The rear plate of a disc mould's moving half bolts to the press and houses the punch and an air-driven ejector. Sizes are in mm from the axis; z 0 faces the platen, and the next plate seats at z 81.
- Rear cover: 89.9 across, z 0 to 10.
- Drive flange, 60 across, and spring: up to z 42.
- Punch: head 44 across, z 40 to 59; neck 21.8. A 15 kN ram moves it 1 forward, to stop at z 60.
- Ejector piston: 43.8 across, z 65 to 72.5, stroke 3.5; 5 bar air on either side.
- Sleeve spigot: 45.8 across, from z 76.
- Two 10 mm pipes leave the punch for the ends at z 52 and move with it.
- Bolts: M12 to the platen (±140, ±70), M10 to the next plate (±70, ±62).
- 300 kN clamp; 40 a year.

The plate doubles as the ejector's air cylinder, so no separate ejector plates are needed. Its bores step down from both faces to a 5 mm web with a 22 mm hole. The web stops the punch on one side and the piston on the other. With no melt to resist the ram it sees 15,000 / (π × 44 × 5) = 22 N/mm² in shear.

The depths add up to the thickness: 60 mm to the punch's stop, 5 of web, 10 of cylinder and 6 for the spigot. The sealing bores open with a 30° lead-in, so O-rings aren't cut on entry.

The pipe passages are 14.5 mm across and centred at mid-stroke, which leaves at least 1.75 mm round each pipe. Air reaches the cylinder through straight drillings.

Notches 14 mm deep sink the 12 mm platen bolt heads. Only 1.5 mm of plate is left outside each bolt hole, which I accept.

The M16 handling threads in the two ends have 28 mm of thread in a 33 mm hole, to take the 27 mm shank of a standard eyebolt. With only 20 mm of thread, its collar would stand 7 mm off the plate and leave the shank to bend. The metal behind them is solid.

It is milled from pre-hardened stainless 420, drilled and ground parallel, with no later hardening to move the bores.

The model, in CadQuery:

```python
"""Moving die plate."""

import cadquery as cq
from math import cos, radians, sin, tan

FRONT, REAR, TOP, FAR, NEAR = (0, 0, 1), (0, 0, -1), (0, 1, 0), (1, 0, 0), (-1, 0, 0)
THREADS = {"M4": (4, 0.7, 3.3), "M5": (5, 0.8, 4.2), "M6": (6, 1, 5), "M8x1": (8, 1, 7), "M10": (10, 1.5, 8.5),
           "M12": (12, 1.75, 10.2), "M16": (16, 2, 14), "R1/4": (13.16, 1.337, 11.8)}


class Holes:
    def __init__(self, name, side, places, d, depth, thread=None, tapped=0, cbore=None, csink=0, flat=False):
        self.name, self.side, self.places = name, side, places
        self.d, self.depth = d, depth
        self.thread, self.tapped = thread, tapped
        self.cbore, self.csink, self.flat = cbore, csink, flat


class Slots:
    def __init__(self, name, side, runs, width, depth, radius):
        self.name, self.side, self.runs = name, side, runs
        self.width, self.depth, self.radius = width, depth, radius


def polar(radius, angle):
    return radius * cos(radians(angle)), radius * sin(radians(angle))


def corners(u, v):
    return [(u, v), (-u, v), (-u, -v), (u, -v)]


def level(points, z):
    return [(u, v, z) for u, v in points]


def tapped(name, side, places, thread, length, **more):
    _, pitch, core = THREADS[thread]
    return Holes(name, side, places, core, round(length + 2.5 * pitch), thread, length, **more)


def eye(name, side, places, thread, length):
    """A thread for an eyebolt, countersunk at its mouth."""
    return tapped(name, side, places, thread, length, csink=THREADS[thread][0] + 1.5)


def port(name, side, places, thread):
    return tapped(name, side, places, thread, 11, flat=True)


def seal_bore(d, end):
    return [(d, end - LEAD), (d, end, d + FLARE)]


def pry_slots(side, z, depth, along, up=()):
    runs = [level([(u, s * (HALF + 5)), (u, s * (HALF - 14))], z) for s in (1, -1) for u in along]
    runs += [level([(s * (END + 5), v), (s * (END - 14), v)], z) for s in (1, -1) for v in up]
    return Slots("pry slots", side, runs, 20, depth, 5)


END = 148
INTER_END = 130
HALF = 95
CORNER = 1
PLATE_EDGE = 0.6
DIE_T = 81
EDGE = 0.4
LEAD = 1.2  # where an O-ring enters a bore, it has a lead-in of this length at 30 degrees
FLARE = 2 * LEAD * tan(radians(30))
PUNCH_STROKE = 1
COVER_D = 90
COVER_T = 10
NECK_D = 22
CYLINDER_D = 44
SPIGOT_D = 46
PUNCH_W = 40
SPRING_SEAT_W = 42
PISTON_W = 65
GUIDE_W = 76
PUNCH_HEAD = 19
MODULE = 1
TEETH = 28
PINION_TEETH = 9
HELIX = 45
GEAR_D, PINION_D = (teeth * MODULE / cos(radians(HELIX)) for teeth in (TEETH, PINION_TEETH))
ROD_V = (GEAR_D + PINION_D) / 2
PAWL_V = ROD_V - 17
PAWL_ARM = 10.5
PAWL_SPRING_AT = (INTER_END + 5, PAWL_V - PAWL_ARM)
PUNCH_WATER_W = 52
RETURN_PORT, TEST_PORT, EJECT_PORT = (-36, HALF, 71), (0, HALF, 72), (55, HALF, 66)
RETURN_PLUG = (-END, 32, 74.5)
EJECT_PLUG = (END, 15, EJECT_PORT[2])
GUIDE_U = 100
GUIDE_V = 70
PLATE_DOWELS = corners(GUIDE_U, GUIDE_V)[1::2]
BOLT_U, BOLT_V, BOLT_HOLE = 140, 70, 13  # M12 on the platen's grid of 70
PLATEN_BOLTS = corners(BOLT_U, BOLT_V)
SHEET_SCREWS = corners(BOLT_U, 86)
PLATE_SCREWS = corners(70, 62)
MIRROR_SCREWS = [polar(67, a) for a in range(45, 360, 90)]
COVER_SCREWS = [polar(38, a) for a in range(45, 360, 90)]
PLATE_CBORE = (17.5, 14)
DOWEL_HOLE = (8, 10.8)
KEY_HOLE = 7.5  # a key reaches the moving mirror's screws from behind; undone, they jack the mirror out
STRAP_V = 86
STRAP_W = 31
NAMEPLATE, NAMEPLATE_U, NAMEPLATE_W = (48, 15, 40), -119, 39.5  # length, width, rivet pitch
NAMEPLATE_RIVETS = [(NAMEPLATE_U, HALF, NAMEPLATE_W + s * NAMEPLATE[2] / 2) for s in (1, -1)]


def above(feed, w, aside=0):
    """The floor of a port in the top face, where its drilling starts."""
    return feed[0] + aside, HALF - 13, w


PUNCH_STOP_W, CYLINDER_W = PUNCH_W + PUNCH_HEAD + PUNCH_STROKE, GUIDE_W - 1
# diameter, end and, on a cone, the diameter at that end
DIE_BORE = [(COVER_D + 2 * EDGE, EDGE, COVER_D), (COVER_D, COVER_T),
            (62 + 2 * EDGE, COVER_T + EDGE, 62), (62, SPRING_SEAT_W),
            (46 + 2 * EDGE, SPRING_SEAT_W + EDGE, 46), (46, PUNCH_STOP_W),
            (NECK_D + FLARE, PUNCH_STOP_W + LEAD, NECK_D), (NECK_D, PISTON_W - EDGE),
            (NECK_D, PISTON_W, NECK_D + 2 * EDGE),
            *seal_bore(CYLINDER_D, CYLINDER_W), *seal_bore(SPIGOT_D, DIE_T)]
DIE_SLOTS = [
    pry_slots(REAR, 0, 1.5, (-102, -51, 0, 51, 102), (-39, 0, 39)),
    Slots("bolt head notches", FRONT, [level([(u * INTER_END, v * 81), (u * (END + 9), v * 81)], DIE_T)
                                       for u, v in corners(1, 1)], 46, 14, 5),
    Slots("sensor lead channel", FRONT, [level([(-END - 8, -9), (-40, -9)], DIE_T)], 24, 6, 7)]
DIE_HOLES = [
    Holes("plate screws", REAR, level(PLATE_SCREWS, 0), 11, DIE_T, cbore=PLATE_CBORE),
    Holes("platen bolts", FRONT, level(PLATEN_BOLTS, DIE_T - 14), BOLT_HOLE, DIE_T - 14, flat=True),
    Holes("key holes", REAR, level(MIRROR_SCREWS, 0), KEY_HOLE, DIE_T),
    Holes("dowels", FRONT, level(PLATE_DOWELS, DIE_T), *DOWEL_HOLE),
    Holes("pawl spring seat", FRONT, level([PAWL_SPRING_AT], DIE_T), 7.5, 3, flat=True),
    tapped("cover screws", REAR, level(COVER_SCREWS, COVER_T), "M5", 10),
    tapped("sheet screws", REAR, level(SHEET_SCREWS, 0), "M4", 9),
    eye("lifting thread", TOP, [(0, HALF, 39)], "M12", 22),
    eye("lifting bar thread", TOP, [(0, HALF, 16)], "M10", 16),
    tapped("hose clip threads", TOP, [(-55, HALF, 65.5), (55, HALF, 19.5)], "M4", 8),
    Holes("nameplate rivets", TOP, NAMEPLATE_RIVETS, 2, 5),
    tapped("strap screw", NEAR, [(-END, STRAP_V, STRAP_W)], "M6", 13),
    port("ejector air ports", TOP, [RETURN_PORT, TEST_PORT, EJECT_PORT], "R1/4"),
    port("return air plug", NEAR, [RETURN_PLUG], "M8x1"),
    port("eject air plug", FAR, [EJECT_PLUG], "M8x1"),
    Holes("return air gallery", NEAR, [RETURN_PLUG], 5, END + 3),
    Holes("return air feed", TOP, [above(RETURN_PORT, RETURN_PLUG[2])], 3, 50),
    Holes("return air inlet", TOP, [above(TEST_PORT, GUIDE_W - 0.5)], 3, 60),
    Holes("eject air gallery", FAR, [EJECT_PLUG], 3.5, END - 13),
    Holes("eject air feed", TOP, [above(EJECT_PORT, EJECT_PLUG[2], 2)], 3, 67),
    *[hole for side in (NEAR, FAR) for hole in (
        eye("handling thread", side, [(side[0] * END, 0, 25)], "M16", 28),  # a standard eyebolt's shank is 27 long
        Holes("punch pipe passage", side, [(side[0] * END, 0, PUNCH_WATER_W + PUNCH_STROKE / 2)], 14.5, END - 20,
              cbore=(25, 20), flat=True))]]


def contour(steps):
    """Radius and z along a row of steps."""
    points, z = [], 0
    for d, end, *cone in steps:
        points += [(d / 2, z), ((cone[0] if cone else d) / 2, end)]
        z = end
    return list(dict.fromkeys(points))


def turned(profile):
    """A solid of revolution about Z from its radii and heights."""
    return cq.Workplane("XZ").polyline(profile).close().revolve(360, (0, 0, 0), (0, 1, 0))


def cutter(hole):
    """The shape that a hole removes, with its mouth at the origin and its depth along -Z."""
    r = hole.d / 2
    profile = [(0, 0)]
    if hole.thread:
        thread_r = THREADS[hole.thread][0] / 2
        if hole.csink:
            profile += [(hole.csink / 2, 0), (thread_r, thread_r - hole.csink / 2)]
        else:
            profile.append((thread_r, 0))
        profile += [(thread_r, -hole.tapped), (r, -hole.tapped)]
    elif hole.cbore:
        d, depth = hole.cbore
        profile += [(d / 2, 0), (d / 2, -depth), (r, -depth)]
    else:
        profile.append((r, 0))
    tip = 0 if hole.flat else r * tan(radians(20))
    profile += [(r, -hole.depth), (0, -hole.depth - tip)]
    return turned(profile).val()


def drill(body, rows):
    """Cuts holes into a piece."""
    for hole in rows:
        tool = cutter(hole)
        places = [cq.Location(cq.Plane(point, normal=hole.side)) for point in hole.places]
        body = body.cut(cq.Workplane().newObject([tool.moved(place) for place in places]))
    return body


def slot(body, rows):
    """Cuts slots and pockets into a piece."""
    for row in rows:
        for start, end in row.runs:
            run = cq.Vector(end) - cq.Vector(start)
            middle = cq.Vector(start) + run * 0.5
            pocket = (
                cq.Workplane(cq.Plane(middle, run, row.side))
                .rect(run.Length, row.width)
                .extrude(-row.depth)
                .edges("|Z")
                .fillet(row.radius)
            )
            body = body.cut(pocket)
    return body


part = (
    cq.Workplane("XY")
    .box(2 * END, 2 * HALF, DIE_T, centered=(True, True, False))
    .edges("|Z")
    .chamfer(CORNER)
    .faces("|Z")
    .edges()
    .chamfer(PLATE_EDGE)
)
part = part.cut(turned([(0, 0), *contour(DIE_BORE), (0, DIE_T)]))
part = slot(part, DIE_SLOTS)
part = drill(part, DIE_HOLES)

result = part
```
